The bell is the rotating top of a drone motor. It joins magnet ring, shaft and propeller. Heights start at the top of the upper bearing.
- Bearing: the inner ring is 11.5 mm across; only that ring may be touched.
- Magnet ring: 66.4 mm bore, 69 mm outside, top edge at 1.5 mm, bonded on.
- Fixed coils reach 1.5 mm high between 23 and 30 mm radius.
- Shaft: 8.04 mm, pressed in from above; its head rests on the bell at 6 mm.
- A flat cover, 70 mm across, lies on top. Through it the propeller's hub is held by four M3 screws on a 20 mm circle.
- 3.2 N m and 117 N of lift, at up to 6,100 rpm.
- The coils need moving air, but no rain from above.

800 a year, light and in balance.

Balance calls for a round part made about one axis, so the bell is turned from 6061-T6, then milled and anodised.

The bore is 8 mm, a 0.04 mm press on the shaft. Lift pulls the bell up against the shaft's head, so the press doesn't carry it. A boss 11.4 mm across touches only the bearing's inner ring. At the rim, a 66.34 mm spigot centres the magnet ring under a shoulder.

The web is 3 mm thick and runs 1.5 mm above the coils. Round the shaft it is 4.5 mm, which gives the M3 screws one and a half diameters of thread. At 3.2 N m each screw passes only 80 N.

Twelve 7 mm holes lie above the coils, on a 50 mm circle. They open into channels 8 mm wide and 1.5 mm deep that run out through the rim. Under the flat cover these work as a fan, and rain has no straight way down.

CAD program (OpenSCAD, mm):

```openscad
// Motor bell. The top of the upper bearing, where the brief's heights start, is at z = 32.

$fn = 96;

SHAFT_D = 8;
RACE_D = 11.4;
CARRIER_TOP = 32;
BELL_D = 69;
RING_BORE = 66.4;
BELL_Z = 33.5;
BELL_WEB = 35;
BELL_TOP = 38;
BELL_HUB_D = 28;
VENTS = 12;
VENT_W = 8;
VENT_Z = 36.5;
VENT_HOLE = 7;
VENT_PCD = 50;
HUB_PCD = 20;

r = BELL_D / 2;
spigot = RING_BORE / 2 - 0.03;

module slot(length, width) {
    hull()
        for (x = [-length / 2, length / 2])
            translate([x, 0]) circle(d = width);
}

module body() {
    rotate_extrude($fn = 192)
        polygon([
            [SHAFT_D / 2, CARRIER_TOP],
            [RACE_D / 2, CARRIER_TOP],
            [RACE_D / 2, BELL_Z],
            [BELL_HUB_D / 2, BELL_Z],
            [BELL_HUB_D / 2 + 1.5, BELL_WEB],
            [spigot - 1.7, BELL_WEB],
            [spigot - 1.7, CARRIER_TOP],
            [spigot - 0.3, CARRIER_TOP],
            [spigot, CARRIER_TOP + 0.3],
            [spigot, BELL_Z],
            [r, BELL_Z],
            [r, BELL_TOP],
            [SHAFT_D / 2 + 0.3, BELL_TOP],
            [SHAFT_D / 2, BELL_TOP - 0.3]
        ]);
}

difference() {
    body();

    for (i = [0 : VENTS - 1])
        rotate([0, 0, i * 360 / VENTS]) {
            // fan channels under the cover
            translate([VENT_PCD / 2 + 10, 0, VENT_Z])
                linear_extrude(height = 5) slot(20, VENT_W);
            translate([VENT_PCD / 2, 0, BELL_TOP])
                cylinder(d = VENT_HOLE, h = 8, center = true);
        }

    // hub screws
    for (i = [0 : 3])
        rotate([0, 0, 45 + 90 * i])
            translate([HUB_PCD / 2, 0, BELL_TOP])
                cylinder(r = 1.5, h = 12, center = true);
}
```
